A wall cabinet with a front of 600 x 1,000 mm needs a door that seals to IP54 and carries a control panel. From the centre of the door's outer face, x to the right and z up:

- The cabinet's sealing lip runs on lines 556 x 956 mm, its edge 7 mm behind that face; the cabinet's front is 24 mm behind it. A 7 mm foam bead on the door must be squeezed by 25 to 40%.
- The hinge axis is at x = 292.9, 11 mm behind the face. Three leaves 31 mm high are welded on inside the right edge, near z = 430, 25 and −431.
- Two locks, 19 mm round with 16 mm flats, sit at (−255, ±421).
- The control panel needs an opening of 218 x 150 mm at (12, 378).
- Studs are welded on inside: M6 for the door's earth lead at (245, −461), M4 for a wiring duct at (±150, 231) and M4 for a conduit clamp at (215, 245).

The door swings 132°, and 600 are made a year.

Between two locks 842 mm apart the edge must press the foam evenly, so stiffness decides the shape. The door is one sheet of 2.5 mm DC01, laser cut, with four rims folded back 20 mm, then coated.

A flat strip 50 mm wide has a second moment of 65 mm⁴, and with its rim about 4,400. The rims end 4 mm before the cabinet's front. The right one also gives the hinge leaves a face to be welded to.

The sheet's inner face lies 4.5 mm before the lip, so the 7 mm bead is squeezed 2.5 mm, or 36%, at the locks. Midway between them the edge bows out. If the foam presses back with 0.1 N per mm of bead, that is 5 × 0.1 × 842⁴ / (384 × 210,000 × 4,400) = 0.7 mm, which leaves 1.8 mm, or 26%. So the foam must be no stiffer than that under the lip. The upper and lower rims stop 0.2 mm short of the side rims. The small openings left at the corners lie outside the bead, so they don't affect the seal.

The lock holes are 19.3 mm with flats at 16.3, which keep the locks from turning. The rims' open edges are broken 0.2 mm.

The part in FreeCAD (millimetres):

```python
"""Door. A tray with four rims. The origin is the centre of the outer face; x points to the right, y up (the brief's z) and z outward."""

import math

import FreeCAD as App
import Part
from FreeCAD import Vector

WIDTH = 600
HEIGHT = 1000
EDGE_BREAK = 0.2  # on the open cut edges of body and door, which are dressed with the welds before coating
FLOOR_Z = 7  # height of the cabinet's underside, from the same zero as CONTROLLER_Z
MID_Z = FLOOR_Z + HEIGHT / 2
DOOR_T, DOOR_RIM = 2.5, 20
RIM_X = WIDTH / 2 - DOOR_T
LOCK_X, LOCK_SPAN = -255, 842
LOCK_D = 19
LOCK_FLATS = 16
CONTROLLER_X, CONTROLLER_Z = 12, 885
CUTOUT = (218, 150)


def folded(across, thickness, radius):
    """The section of a sheet on the XZ plane, with square bends of that inside radius at both ends."""
    outer = radius + thickness
    x, z = across - outer, -outer

    def flat(r):
        return Part.makeLine(Vector(-x, 0, z + r), Vector(x, 0, z + r))

    def arc(side, r):
        k = r * math.sqrt(0.5)
        return Part.Arc(Vector(side * x, 0, z + r), Vector(side * (x + k), 0, z + k), Vector(side * (x + r), 0, z)).toShape()

    def end(side):
        return Part.makeLine(Vector(side * (x + outer), 0, z), Vector(side * (x + radius), 0, z))

    return Part.Face(Part.Wire([
        flat(outer), arc(1, outer), end(1), arc(1, radius),
        flat(radius), arc(-1, radius), end(-1), arc(-1, outer),
    ]))


def centred_box(width, height, depth, x, y, z):
    """A box centred on x and y, standing on z."""
    return Part.makeBox(width, height, depth, Vector(x - width / 2, y - height / 2, z))


dressed = True

mid, bend = DOOR_T / 2, 2 * DOOR_T
parts = []
for turn, across, along, rim in ((0, WIDTH / 2, HEIGHT / 2, HEIGHT / 2), (90, HEIGHT / 2, WIDTH / 2, RIM_X - 0.2)):
    section = folded(across, DOOR_T, DOOR_T)
    section.translate(Vector(0, bend - along, 0))
    pieces = [section.extrude(Vector(0, 2 * (along - bend), 0))]
    for s in (-1, 1):
        pieces.append(centred_box(DOOR_T, 2 * rim, DOOR_RIM - bend, s * (across - mid), 0, -DOOR_RIM))
    for piece in pieces:
        piece.rotate(Vector(0, 0, 0), Vector(0, 0, 1), turn)
    parts += pieces
door = parts[0].multiFuse(parts[1:]).removeSplitter()

# the cutters stand out on both sides of the sheet
low, deep = -1.5 * DOOR_T, 2 * DOOR_T
cutout = centred_box(*CUTOUT, deep, CONTROLLER_X, CONTROLLER_Z - MID_Z, low)
cutout = cutout.makeFillet(2, [e for e in cutout.Edges if abs(e.Length - deep) < 1e-6])
door = door.cut(cutout)
for s in (-1, 1):
    y = s * LOCK_SPAN / 2
    lock = Part.makeCylinder((LOCK_D + 0.3) / 2, deep, Vector(LOCK_X, y, low))
    lock = lock.common(centred_box(LOCK_FLATS + 0.3, 2 * LOCK_D, deep, LOCK_X, y, low))
    door = door.cut(lock)

if dressed:
    door = door.makeChamfer(EDGE_BREAK, [e for e in door.Edges if -DOOR_RIM - 1 < e.CenterOfMass.z < -bend - 1])

result = door
Part.show(result)
```
